A gripper pulls steel strip forward over the piston rod of its own air cylinder. A cover must travel with the gripper and keep slack strip and dust off that rod.

Heights count from the table's top. Lengths count from the front face of the fixed feed head, with the gripper fully forward.
- Yoke: a welded steel plate that carries the gripper on its front face. It stands from 133 to 126.65 mm in front of the head, 120 mm wide, with its top at 52.4 mm.
- Feed head: 40 mm long. A channel passes through it, 88 mm wide, from 52.0 to 55.24 mm high.
- Cylinder behind the head: its top is at 51.5 mm.
- Stroke: 125 mm back from this position, at 300 mm/s. The rod must stay covered throughout.
- Strip runs at 60 mm and is up to 50 mm wide. Only its slack may rest on the cover.
- 30 a year.

Only about 3 mm of height is free in the head's channel, so the cover is a flat sheet: DC01, 1.9 mm thick, laser-cut and left unbent. It is welded on the yoke's top and painted with it.

It lies from 52.4 to 54.3 mm high. That leaves 0.4 mm below and 0.9 mm above in the channel. At 87 mm wide it has 0.5 mm on each side.

The length is 148 mm. With the gripper fully forward, the tray's end is still 17 mm inside the head, so no gap opens over the rod. Its front edge stays 2 mm behind the yoke's front face, to leave that face free for the gripper.

Held at one end only, it sags under its own weight by wL⁴/8EI = 0.07 mm over the free 144 mm. That is well within the 0.4 mm below it, so it needs no folded edges.

The model, in FreeCAD:

```python
"""Feed tray."""

import FreeCAD as App
import Part
from FreeCAD import Vector

GA14 = 1.9
TRAY_W, TRAY_L, TRAY_Z = 87, 150, 52.4  # a tray on the yoke keeps a slack strip and its dust off the piston rod
YOKE_Y = -133

tray = Part.makeBox(TRAY_W, TRAY_L - 2, GA14, Vector(-TRAY_W / 2, YOKE_Y + 2, TRAY_Z))
corners = [e for e in tray.Edges if e.BoundBox.ZLength > GA14 / 2]

result = tray.makeFillet(2, corners)
Part.show(result)
```
